In a guitar capo, a hardened steel screw with a ball-shaped tip of R6 pushes on the floor of a cast aluminium arm. This piece lies between them and saves the floor from being dented.

- Force from the tip: 86 N in normal use, 215 N at the rated overload, 555 N from a very hard twist.
- As the arm tilts, the contact wanders along one line, from 1.4 mm on one side of the screw's nominal point to 0.5 mm on the other.
- It is glued into a recess in the floor, which has room for 6.5 mm across and 0.6 mm deep.
- Life: 20,000 clampings, with grease and some sweat.
- It is fitted by hand, 50,000 a year.

The ball's contact is tiny: at 86 N its radius is about 0.15 mm and the peak pressure about 1800 MPa. That calls for hard steel, and sweat calls for stainless, so the disc is blanked from hard 301 strip and tumbled to take off the burr.

A plain round outline can be dropped in at any angle and either way up. At 5 mm across, the contact stays at least 1.1 mm inside the edge over the whole tilt. The thickness of 0.4 mm keeps the recess shallow, so the aluminium floor stays thick.

At 1800 MPa the steel is near its elastic limit. Overloads may therefore leave a dimple, which is accepted.

The part in FreeCAD (millimetres):

```python
"""Wear disc."""

import FreeCAD as App
import Part
from FreeCAD import Vector

DISC_D = 5
DISC_T = 0.4

result = Part.makeCylinder(DISC_D / 2, DISC_T)
Part.show(result)
```
